One side beam of a coil vehicle's upper car is a welded box, 150 mm wide and 250 high, with 20 mm side walls and 10 mm top and bottom. A wheel overhangs it: 130 kN, 131 mm from the beam's middle, so 17 kN m try to push the box out of square. We need an inner wall that prevents this, at two places near that wheel.

A drive chain runs through the beam at one of them. From the box's centre its strands lie 12 mm toward the inner side wall, one 73 mm up and one 73 mm down. The chain is 19.3 mm wide and 16.1 high, and the lower strand may rise by up to 9 mm as slack is taken up. The box's bottom is welded on last. Use one shape for both places; that makes 24 a year.

To keep a box square, a wall must fill it: 110 mm between the side walls and 230 between top and bottom. It is welded to both side walls and the top before the bottom closes the beam.

The torque passes in as shear around the edge: 17 × 10⁶ / (2 × 130 × 240) = 272 N per mm. In 25 mm plate that is 11 MPa, and 20 MPa across a chain hole, where 60 of the 110 mm remain. The thickness is there for stiffness and for solid welds next to the wheel.

Each strand gets a round hole of 50 mm, 12 mm off the middle and 73 mm above or below it. With the lower strand raised by 9 mm, the chain's corner still clears the hole by 5 mm. Between hole and inner side wall 18 mm of plate remain.

Laser-cut S355, flat, with no other features. The second place has no chain, but one shape saves a drawing.

The part in build123d (millimetres):

```python
"""Beam diaphragm. About the far side beam's middle, with a way for each strand of the chain."""

import math
from build123d import *

SIDES = (-1, 1)
CHILD_HIGH = 250
BEAM_IN = 615
BEAM_WIDE = 150
BEAM_WEB_T = 20
BEAM_STRIP_T = 10
CHAIN_PITCH = 19.05
SPROCKET_TEETH = 24
BEAM_Y = BEAM_IN + BEAM_WIDE / 2
HUB_PROUD = 20
HUB_RECESS = 3
HUB_BEARING, MAIN_BEARING = (90, 160, 48), (100, 165, 52)  # BS2-2218 locates the axle; 23120 floats beside the wheel and takes up to 330 kN
BEAM_DIAPHRAGM_T, CHAIN_WAY_D = 25, 50
LOW = (Align.CENTER, Align.CENTER, Align.MIN)
HIGH = (Align.CENTER, Align.CENTER, Align.MAX)
PX = (1, 0, 0)
PY = (0, 1, 0)
PZ = (0, 0, 1)


def at(x, y, z, up=PZ, along=None):
    """A place with its z along up and its x along along."""
    return Location(Plane((x, y, z), x_dir=along or (PY if up[0] else PX), z_dir=up))


def on(points, z, up=PZ):
    """Places for holes or screws on the face at height z."""
    return [at(x, y, z, up) for x, y in points]


def bore(places, d, depth):
    with Locations(*places):
        Cylinder(d / 2, depth, align=HIGH, mode=Mode.SUBTRACT)


BEAM_STRIP_WIDE = BEAM_WIDE - 2 * BEAM_WEB_T
SPROCKET_R = CHAIN_PITCH / 2 / math.sin(math.pi / SPROCKET_TEETH)
COLLAR_Y, HUB_FACE = BEAM_IN + BEAM_WIDE - HUB_RECESS, BEAM_IN - HUB_PROUD
SPROCKET_Y = (HUB_FACE + HUB_RECESS + HUB_BEARING[2], COLLAR_Y - MAIN_BEARING[2])  # between the two bearings
CHAIN_Y = sum(SPROCKET_Y) / 2

with BuildPart() as diaphragm:
    Box(BEAM_STRIP_WIDE, CHILD_HIGH - 2 * BEAM_STRIP_T, BEAM_DIAPHRAGM_T, align=LOW)
    bore(on([(CHAIN_Y - BEAM_Y, s * SPROCKET_R) for s in SIDES], BEAM_DIAPHRAGM_T), CHAIN_WAY_D, BEAM_DIAPHRAGM_T)

result = diaphragm.part
```
